Inside each track frame of a crawler carrier, the idler's two bearing blocks and the front end plate of its recoil spring slide fore and aft, and the spring's rear end plate is pushed in at assembly. Something on each side wall must carry them all from below. Their undersides lie 50 mm below the idler's axis. They stand 2 mm off the wall, the blocks are 40 mm wide, and their edges have 6 mm chamfers. The blocks begin 40 mm ahead of the idler's axis, and the rear plate ends at a bulkhead 1,348 mm behind it. Travel is up to 93 mm rearward, and up to 30 mm forward as the chain wears. With their weight, the chain's downward pull and shocks, each side carries up to 5 kN. Grit and water get in from below. The yearly need is 240.

A plain strip of constant section does this job, so the rail is 22 mm bright square bar in S355, sawn to 1,400 mm and welded to the wall. Bright bar is straight and smooth enough to slide on without machining.

The length runs from 12 mm ahead of the blocks to the bulkhead, so one bar carries the blocks and both spring plates in line. With a worn chain the blocks overhang the rail's front end by up to 18 mm, but the idler's axis still lies 22 mm behind that end.

The blocks start 2 mm from the wall and lose 6 mm to their chamfer, so they bear on the 14 mm of the rail's width that lie farthest from the wall. The chamfer leaves room for a weld in the corner between rail and wall. Spread evenly over a block 255 mm long, 5 kN gives 5,000 / (14 × 255) = 1.4 MPa. But the load comes down at the idler's axis, near the block's front. With a worn chain that is 22 mm from the rail's end, so the pressure falls to nothing over 3 × 22 = 66 mm and peaks at 2 × 5,000 / (14 × 66) = 11 MPa, which plain steel still bears easily. The rail is set 1 mm below the blocks, so that they stay free when the frame has pulled a little in welding.

The model, in build123d:

```python
"""Guide rail, centred on the origin, with its length along x.

The places from which the length is worked out are the carrier's: x runs rearward, and the idler's axis lies at x = -1328.
"""

from build123d import *

CYLINDER_L = 290
GREASE_AT = 218
PACK_T = 25
SPRING_L = 500
HATCH_X = -602
GUIDE_FROM = -1380
GUIDE = 22
CYLINDER_X = HATCH_X - GREASE_AT  # front end of the grease cylinder that tensions the chain, ahead of the spring
SPRING_X = CYLINDER_X + CYLINDER_L + PACK_T
BULKHEAD_X = SPRING_X + SPRING_L + PACK_T
length = BULKHEAD_X - GUIDE_FROM

with BuildPart() as bar:
    Box(length, GUIDE, GUIDE)

result = bar.part
```
